Design the thumb button of a hand pipette, pressed all day long; 20,000 a year.

It sits on a 3 mm stainless rod, knurled at its top, whose flat end is 2.6 mm across inside its bevel. Take that end, at rest, as height zero. The rod moves down 15 mm in use, and can rest up to 0.3 mm higher at one end of the volume range.

Below the button is the volume wheel. Its top is at −18.3 mm, and the passage through wheel and hub is 7.7 mm wide at the top and 7.4 mm at its narrowest. The button must turn and slide freely in it and keep it closed at every position, so that the bare rod never shows. The rod comes out of a spindle, 7 mm across, whose end stays at −35 mm; the button must not touch it.

The thumb may push with 40 N at the end of travel. The button is wiped with 70% ethanol and autoclaved at 121 °C.

The stem's length follows from two limits. It must reach below −18.6 mm to stay in the wheel with the rod at its highest, and end above −20 mm to miss the spindle when pressed. I make it end at −19.5 mm, which leaves 0.5 mm over the spindle.

The stem is 6.9 mm thick at its foot and widens slightly upward, and still clears the passage at full travel. Its bore grips the rod over the top 8 mm at 2.97 mm, a press of 0.03 mm. Below that it opens to 3.3 mm, so the rod enters easily.

The thumb's push goes straight into the socket's closed end: 40/5.3 = 7.5 MPa, well within what PP carries. PP also stands ethanol and steam, and moulds in one shot.

The head is 16 mm across with a domed top. Its underside is hollowed round the stem, leaving about 2 mm of wall; a solid head would be up to 4.5 mm thick and would sink.

CAD program (OpenSCAD, mm):

```openscad
// Button. Drawn from its foot up: z = 0 is 19.5 mm below the rod's flat end, which is the brief's height zero.

$fn = 96;

PRESS = 0.03;
STROKE = 12.5;
FIRST_STOP = 16;
ROD_D = 3;
ROD_L = 110;
HEAD_H = FIRST_STOP + STROKE;
BUTTON_H = 119;
BUTTON_L = 22;
BUTTON_HEAD = 4.5;
BUTTON_R = 8;
STEM_R = 3.65;
ARC_STEPS = 16;

function xy(p) = [p[0], p[1]];
function unit(v) = v / norm(v);

// The arc of radius r that rounds corner b between its neighbours a and c.
function arc(a, b, c, r) =
    let (
        u = unit(a - b),
        v = unit(c - b),
        half = acos(u * v) / 2,
        centre = b + unit(u + v) * r / sin(half),
        start = b + u * r / tan(half) - centre,
        from = atan2(start[1], start[0]),
        turn = sign(u[1] * v[0] - u[0] * v[1]) * (180 - 2 * half)
    )
    [for (i = [0 : ARC_STEPS])
        let (t = from + turn * i / ARC_STEPS)
        centre + r * [cos(t), sin(t)]];

// A closed outline through (u, v) or (u, v, corner radius).
module outline(points) {
    n = len(points);
    polygon([
        for (i = [0 : n - 1])
            let (p = points[i])
            each len(p) == 3
                ? arc(xy(points[(i + n - 1) % n]), xy(p), xy(points[(i + 1) % n]), p[2])
                : [p]
    ]);
}

socket = HEAD_H + ROD_L - BUTTON_H;
rim = BUTTON_L - BUTTON_HEAD;

module button() {
    // The half section (r, z) of a round piece.
    rotate_extrude()
        outline([
            [ROD_D / 2 + 0.15, 0],
            [STEM_R - 0.2, 0],
            [STEM_R, rim + 1.9, 0.6],
            [6.2, rim + 1.3, 0.6],
            [6.7, rim],
            [BUTTON_R, rim, 0.8],
            [BUTTON_R - 0.1, rim + 2.6, 1.8],
            [3.5, BUTTON_L, 10],
            [0, BUTTON_L],
            [0, socket],
            [(ROD_D - PRESS) / 2, socket],
            [(ROD_D - PRESS) / 2, socket - 8]
        ]);
}

button();
```
